The floor of a benchtop cooling unit carries a 4.6 kg compressor, and hangs from two end frames when the unit is lifted. From the plan's centre (x across, y forward, mm), M4 joints lie at (±35, −127) and (±35, 43) for the compressor, (−26, 85) and (44, 85) for the condenser, (±38, ±147) and (0, −147) for the frames, (±74, ±124) for rubber feet and (±77, ±100) for side panels screwed on from below. The compressor's mounts, the condenser and the frames have M4 threads of their own. The front panel hooks in with a 6.6 mm cone at (0, 147), an M4 earth stud stands at (68, 20), and tie mounts for 4.8 mm holes sit at x −63.5, y −96, −56, 15 and 49. The side panels' inner faces are at x ±88; the frames' side flanges begin at y ±138 and their outer faces lie at ±158. It works indoors with some condensation; 2,000 are needed a year.

Everything bolts to one flat floor, so this is a single sheet of 1.5 mm galvanised steel, laser cut and bent; the zinc copes with condensation.

The critical case is lifting, when the compressor hangs between frame screws 294 mm apart. A flat sheet 175 mm wide (I = 49 mm⁴) would sag 2.3 mm under 45 N at mid-span. Upstands 10 mm high along both sides raise I to about 780 mm⁴ and cut the sag to 0.15 mm. They stop at y ±130, 8 mm short of the frames' flanges.

The floor itself runs on to y ±157, inside the frames' faces. Feet and side panels are screwed from below, where no one can hold a nut once the compressor is in, so those eight holes are 5.4 mm for clinch nuts. The other screw holes are 4.5 mm. The front panel's cone gets a 7 mm hole, 0.4 mm loose.

The part in FreeCAD (millimetres):

```python
"""Base."""

import FreeCAD as App
import Part
from FreeCAD import Vector

T, T2 = 1, 1.5  # panels; base and frames
M4_CLEAR = 4.5
M4_CLINCH = 5.4
HALF_W = 89
HALF_D = 160
FOOT_H = 6
FLOOR = FOOT_H + T2
FRAME_Y = HALF_D - 2 * T
FEET = [(x, y) for x in (-74, 74) for y in (-124, 124)]
SIDE_SCREWS = [(x, y) for x in (-77, 77) for y in (-100, 100)]
END_SCREW_Y, FRAME_SCREW_X = 147, 38
PIP_D, PIP_H = 4, 1.3  # hooks the front panel's foot into the base
BASE_EARTH = (68, 20)
POT_Y = -42
BUFFERS = [(x, POT_Y + y) for x in (-35, 35) for y in (-85, 85)]
FAN_X = 9
SHROUD_SCREWS = [(FAN_X - 35, 85), (FAN_X + 35, 85)]
DRIER_X = -63.5
HANK_Y = -76
TIE_HOLE = 4.8
DRIER_TIES, HANK_TIES = [(DRIER_X, 15), (DRIER_X, 49)], [(DRIER_X, HANK_Y - 20), (DRIER_X, HANK_Y + 20)]


def block(xs, ys, zs):
    """A box between two values on each axis."""
    return Part.makeBox(xs[1] - xs[0], ys[1] - ys[0], zs[1] - zs[0], Vector(xs[0], ys[0], zs[0]))


def rounded(xs, ys, zs, r):
    """A block with its two lower edges along y rounded."""
    body = block(xs, ys, zs)
    edges = [e for e in body.Edges if e.BoundBox.YLength > 1 and abs(e.CenterOfMass.z - zs[0]) < 0.001]
    return body.makeFillet(r, edges)


def pins(points, d):
    """Cylinders to cut holes through the floor with."""
    return [Part.makeCylinder(d / 2, T2 + 2, Vector(x, y, FOOT_H - 1)) for x, y in points]


FRAME_FEET = [(x, y) for y in (-END_SCREW_Y, END_SCREW_Y) for x in (-FRAME_SCREW_X, FRAME_SCREW_X)]

# Folded sheet, with an inner bend radius of T2
x = HALF_W - T - 0.5
outside = rounded((-x, x), (-130, 130), (FOOT_H, 16), 2 * T2)
inside = rounded((T2 - x, x - T2), (-131, 131), (FLOOR, 17), T2)
base = outside.cut(inside)

# Floor, running on past the sides at both ends
floor = block((2 * T2 - x, x - 2 * T2), (1 - FRAME_Y, FRAME_Y - 1), (FOOT_H, FLOOR))
base = base.fuse(floor).removeSplitter()

holes = pins(FRAME_FEET + [(0, -END_SCREW_Y)] + BUFFERS + SHROUD_SCREWS, M4_CLEAR)
holes += pins([(0, END_SCREW_Y)], PIP_D + 2 * PIP_H + 0.4)
holes += pins(DRIER_TIES + HANK_TIES, TIE_HOLE)
holes += pins(FEET + SIDE_SCREWS, M4_CLINCH)
holes += pins([BASE_EARTH], 4)
base = base.cut(Part.makeCompound(holes))

result = base
Part.show(result)
```
